Backlash in a gauge's gears must not show at the pointer. Please design the spring that keeps the teeth on one flank.

It acts between the pointer's shaft, 1.6 mm across, and a fixed pillar, 2.2 mm across and 7.16 mm from the shaft's axis. Seen from the front, the shaft turns clockwise as pressure rises: from zero it can go 130 degrees back and 220 forward. The torque must never reverse in that range, and must stay below 0.03 N·mm so that the sensing tube hardly feels it.

Room: from the rear plate's face to the pinion's teeth, 0.9 mm in front of it. Screw heads begin 5.2 mm from the shaft's axis. The turns mustn't touch. No oil, -40 to 60 C, 3,000 a year.

A flat spiral fits the 0.9 mm of height and gives a soft, steady torque. It is coiled from hard-rolled 304 strip, 0.05 x 0.15 mm, which can be spot welded to shaft and pillar.

Seven and a half turns grow from the shaft to 3.6 mm radius, clear of the screw heads. About 105 mm of strip gives 0.0028 N·mm per radian. The coil runs anticlockwise outward, so rising pressure winds it up. Fitted with half a turn of wind at zero, it keeps 50 degrees at the vacuum stop. At the other stop it has 400 degrees: 0.02 N·mm, and about 320 MPa in the strip.

The inner end laps the shaft by half a turn, and the outer end laps the pillar by a quarter. Between coil and pillar the tail is bowed back against the winding, which helps to keep the turns apart. They sit at 0.4 mm pitch.

The part in CadQuery (millimetres):

```python
"""Hairspring, drawn as fitted at zero pressure, wound up by half a turn.

Relaxed, it is wound half a turn less, and its tail bows back by 20 degrees, not 6: coil it to that shape.
The origin is on the shaft's axis, at the middle of the strip's width, 0.55 mm in front of the rear plate's face. +Z points to the front.
"""

from math import acos, asin, cos, degrees, radians, sin
import cadquery as cq


def polar(radius, angle):
    return cq.Vector(radius * cos(radians(angle)), radius * sin(radians(angle)))


MODULE = 0.3
PINION_TEETH = 8
SECTOR_TEETH = 54
COLLET_D = 1.6
ARM_W = 1.8
CENTRES = MODULE * (PINION_TEETH + SECTOR_TEETH) / 2
ARBOR = cq.Vector(CENTRES, 0)
PILLAR_D = 2.2
PILLAR_REACH, STOP_SWING = 5, 26
PILLAR_ANGLE = STOP_SWING + degrees(asin((ARM_W + PILLAR_D) / 2 / PILLAR_REACH))
PILLARS = [ARBOR - polar(PILLAR_REACH, side * PILLAR_ANGLE) for side in (-1, 1)]
HAIR_T = 0.05
HAIR_W = 0.15
HAIR_PITCH = 0.4
HAIR_TURNS = 7
HAIR_WRAP = 90
HAIR_BOW = 6
HAIR_R, HAIR_WRAP_R = (COLLET_D + HAIR_T) / 2, (PILLAR_D + HAIR_T) / 2
HAIR_RADII = [HAIR_R + k * HAIR_PITCH / 2 for k in range(2 * HAIR_TURNS + 1)]
HAIR_LEAN = acos((HAIR_RADII[-1] + HAIR_WRAP_R) * cos(radians(HAIR_BOW / 2)) / PILLARS[0].Length) - radians(HAIR_BOW / 2)
HAIR_TAIL_R = HAIR_WRAP_R + PILLARS[0].Length * sin(HAIR_LEAN) / sin(radians(HAIR_BOW))

# half turns, alternately above and below the x axis
coil = cq.Workplane("XY").moveTo(HAIR_R, 0)
x, side = HAIR_R, 1
for radius in HAIR_RADII:
    coil = coil.threePointArc((x - side * radius, side * radius), (x - 2 * side * radius, 0))
    x -= 2 * side * radius
    side = -side

# the tail bows outwards, then wraps round the pillar
tail = polar(HAIR_TAIL_R, -HAIR_BOW) - polar(HAIR_TAIL_R, 0)
wrap = polar(HAIR_WRAP_R, -HAIR_BOW - HAIR_WRAP) - polar(HAIR_WRAP_R, -HAIR_BOW)
path = coil.tangentArcPoint(tail, relative=True).tangentArcPoint(wrap, relative=True)

result = (
    cq.Workplane("XZ")
    .center(HAIR_R, 0)
    .rect(HAIR_T, HAIR_W)
    .sweep(path, transition="transformed")
)
```
